Twelve coils are wound on a stator, and their rear ends need an insulating bobbin that also carries the circuit board.

Datum: the stack's rear face, z rearward, angles from +X.
- Teeth: 5.4 wide, radius 22.2 to 33.8, first at 0°. Slot film stands out to z = 2.5. The stack's bore is 42.
- Coils: 0.96 mm wire, reaching z = 11.3.
- Stack: 1.8 mm holes at radius 35.3, at 0°, 120° and 240°.
- Behind: a guide and a board, 4.1 mm together, with 2 mm slots at radius 35.3, at 0°, 150° and 270°.
- Outside: a 74 mm housing bore, whose step lies level with the stack's rear face.
- At 90°: four 1.8 mm cores run rearward side by side. In assembly a 3 mm pin, reaching in to radius 36, enters there from behind and must find a 3.2 mm keyway in the stack.

The winding reaches about 118 C. Quantity: 50,000 a year.

Flame-retardant PBT-GF30 insulates, stays stiff when hot and moulds these shapes in one shot, parting at the stack's face.

A saddle on each tooth rises 5.45 mm with a rounded top, so the wire turns beyond the film's end and never over a sharp edge. The saddles are cored to 1.5 mm walls. An 8 mm flange keeps each coil out of the bore. The rim, 73.6 across, is 11.5 high and so holds guide and board clear of the coils.

The channel at 90° is 9 mm wide, for cores that take about 7.5. Over its last 3.5 mm it narrows to 3.2, and that funnel leads the pin into the keyway.

Three pegs locate the piece on the stack. Three 1.8 mm studs hold guide and board, staked to 2.8 mm heads; their uneven spacing lets the board fit one way only.

The gate lies on a flat of the rim at radius 36.2, 0.8 inside the bore, so its stub cannot catch the step.

CAD program (CadQuery, mm):

```python
"""Rear insulator, drawn as staked. It is moulded with plain studs 6.8 long, whose last 2.7 are staked hot into the heads over the connection board."""

import math
import cadquery as cq

FRAME = 80
TEETH = 12
STATOR_BORE = 42
PIN_D = 3
PIN_PLAY = 0.2
TOOTH_W = 5.4
SLOT_FROM = 22.2
SLOT_TO = 33.8
PEGS, PEG_R, PEG_HOLE = 3, 35.3, 1.8
LINER_T = 0.25
LINER_OUT = 2.5
INSULATOR_D = 73.6
INSULATOR_DRAFT = 0.5
REAR_INSULATOR_H = 11.5
SADDLE_WALL, FLANGE_W = 1.5, 8
GATE_FLAT = 36.2  # from the axis, on the rear insulator's rim: the gate's stub clears the housing's shoulder
CORE_WAY_W, CORE_WAY_FLOOR, FUNNEL_L = 9, 34.9, 3.5  # the channel for the power cores, along the top of the stator
GUIDE_T = 2.5
STUD_ANGLES, STUD_D, STUD_HEAD, STUD_PROUD = (0, 150, 270), 1.8, 2.8, 2.7  # uneven, so that guide and board fit one way only
BOARD_T = 1.6


def tan(degrees):
    return math.tan(math.radians(degrees))


def polar(radius, degrees):
    return radius * math.cos(math.radians(degrees)), radius * math.sin(math.radians(degrees))


def saddle_pockets():
    """What the core of an insulator's mould forms under the saddles."""
    section = (
        cq.Sketch()
        .rect(SLOT_TO - SLOT_FROM - SADDLE_WALL, TOOTH_W - 2 * SADDLE_WALL)
        .vertices()
        .fillet(0.6)
        .reset()
    )
    pocket = cq.Workplane("XY").placeSketch(section).extrude(LINER_OUT + 1.2, taper=2).val()
    return (
        cq.Workplane("XY")
        .polarArray((SLOT_FROM + SLOT_TO) / 2, 0, 360, TEETH)
        .eachpoint(lambda place: pocket.moved(place))
    )


def insulator(height):
    """A bobbin for all twelve coil ends; z = 0 lies on the stack. Its saddles carry the wire out past the liners' ends."""
    saddle = LINER_OUT + TOOTH_W / 2 + LINER_T
    across_corners = 2 / math.cos(math.pi / TEETH)
    bore = (
        cq.Workplane("XY")
        .polygon(TEETH, SLOT_TO * across_corners)
        .workplane(offset=height)
        .polygon(TEETH, (SLOT_TO + height * tan(INSULATOR_DRAFT)) * across_corners)
        .loft()
        .rotate((0, 0, 0), (0, 0, 1), 180 / TEETH)
    )
    bobbin = cq.Workplane("XY").circle(INSULATOR_D / 2).extrude(height, taper=2 * INSULATOR_DRAFT).cut(bore)

    foot = TOOTH_W / 2
    crown = foot - saddle * tan(INSULATOR_DRAFT)
    section = (
        cq.Sketch()
        .polygon([(-foot, 0), (foot, 0), (crown, saddle), (-crown, saddle), (-foot, 0)])
        .vertices(">Y")
        .fillet(TOOTH_W / 2 - 0.1)
        .reset()
    )
    flange_t = SLOT_FROM - STATOR_BORE / 2 - 0.1
    flange = (  # the flange that keeps the coil out of the bore
        cq.Workplane("XY")
        .center(SLOT_FROM - flange_t / 2, 0)
        .rect(flange_t, FLANGE_W)
        .extrude(height, taper=INSULATOR_DRAFT)
    )
    tooth = (
        cq.Workplane("YZ", origin=(SLOT_FROM - 0.5, 0, 0))
        .placeSketch(section)
        .extrude(SLOT_TO - SLOT_FROM + 1.5)
        .union(flange)
    )
    for i in range(TEETH):
        bobbin = bobbin.union(tooth.rotate((0, 0, 0), (0, 0, 1), i * 360 / TEETH))

    pegs = (
        cq.Workplane(cq.Plane(origin=(0, 0, 0), xDir=(1, 0, 0), normal=(0, 0, -1)))
        .polarArray(PEG_R, 0, 360, PEGS)
        .circle(PEG_HOLE / 2 - 0.1)
        .extrude(2, taper=2)
    )
    return bobbin.cut(saddle_pockets()).union(pegs)


def stud_places():
    return [polar(PEG_R, angle) for angle in STUD_ANGLES]


def rear_insulator(stud_l):
    """Its channel takes the power cores rearward, and narrows to a funnel that leads the hot housing's pin into the stack's keyway."""
    throat, half, top = (PIN_D + PIN_PLAY) / 2, CORE_WAY_W / 2, REAR_INSULATOR_H
    side = [(throat, 0), (half, FUNNEL_L), (half + 0.1, top)]
    floor = (
        cq.Workplane("YZ")
        .polyline([(CORE_WAY_FLOOR, 0), (FRAME, 0), (FRAME, top), (CORE_WAY_FLOOR - top * tan(INSULATOR_DRAFT), top)])
        .close()
        .extrude(FRAME, both=True)
    )
    gate_flat = (
        cq.Workplane("XZ")
        .polyline([(-GATE_FLAT, 0), (-FRAME, 0), (-FRAME, top), (top * tan(2 * INSULATOR_DRAFT) - GATE_FLAT, top)])
        .close()
        .extrude(FRAME, both=True)
    )
    core_way = (
        cq.Workplane("XZ")
        .polyline(side + [(-x, z) for x, z in reversed(side)])
        .close()
        .extrude(FRAME, both=True)
        .intersect(floor)
    )
    studs = (  # studs for tail guide and connection board
        cq.Workplane("XY", origin=(0, 0, top))
        .pushPoints(stud_places())
        .circle(STUD_D / 2)
        .extrude(stud_l, taper=INSULATOR_DRAFT)
    )
    return insulator(top).cut(gate_flat).cut(core_way).union(studs)


grip = GUIDE_T + BOARD_T
heads = (
    cq.Workplane("XY", origin=(0, 0, REAR_INSULATOR_H + grip))
    .pushPoints(stud_places())
    .circle(STUD_HEAD / 2)
    .extrude(round(STUD_PROUD * ((STUD_D - 0.1) / STUD_HEAD) ** 2, 1))
)

result = rear_insulator(grip).union(heads)
```
